Close the middle of a drive wheel so that its mounting screws are hidden but can be reached with one tool. The opening is the 124 mm bore of a cover ring whose front stands 10 mm outside the wheel core's face. On the wheel's axis a spacer with an M6 thread ends 3 mm outside the same face. Nothing may stand proud of the ring, and the cap must not rub on it. It carries no load beyond a knock from a shoe. A year's robots take 400.

A flat disc does the job. It is laser cut from 3 mm aluminium and powder coated, with no tool to pay for.

The thickness follows from the depth: from the spacer's end to the ring's front there are 7 mm, and 3 mm of sheet plus the 3.3 mm head of a button-head screw use 6.3 mm.

The diameter is 123 mm, which leaves 0.5 mm all round. The one hole is 6.6 mm for the M6 screw, so the disc can shift by 0.3 mm at most and never reaches the ring. One screw in the middle is enough, because nothing tries to turn the cap.

The model, in CadQuery:

```python
"""Hub cap."""

import cadquery as cq

CLEAR = {3: 3.4, 4: 4.5, 5: 5.5, 6: 6.6, 8: 9, 10: 11, 12: 13.5}
RING_BORE = 124
HUB_CAP_T = 3


cap = (
    cq.Workplane("XY")
    .circle((RING_BORE - 1) / 2)
    .circle(CLEAR[6] / 2)
    .extrude(HUB_CAP_T)
)

result = cap
```
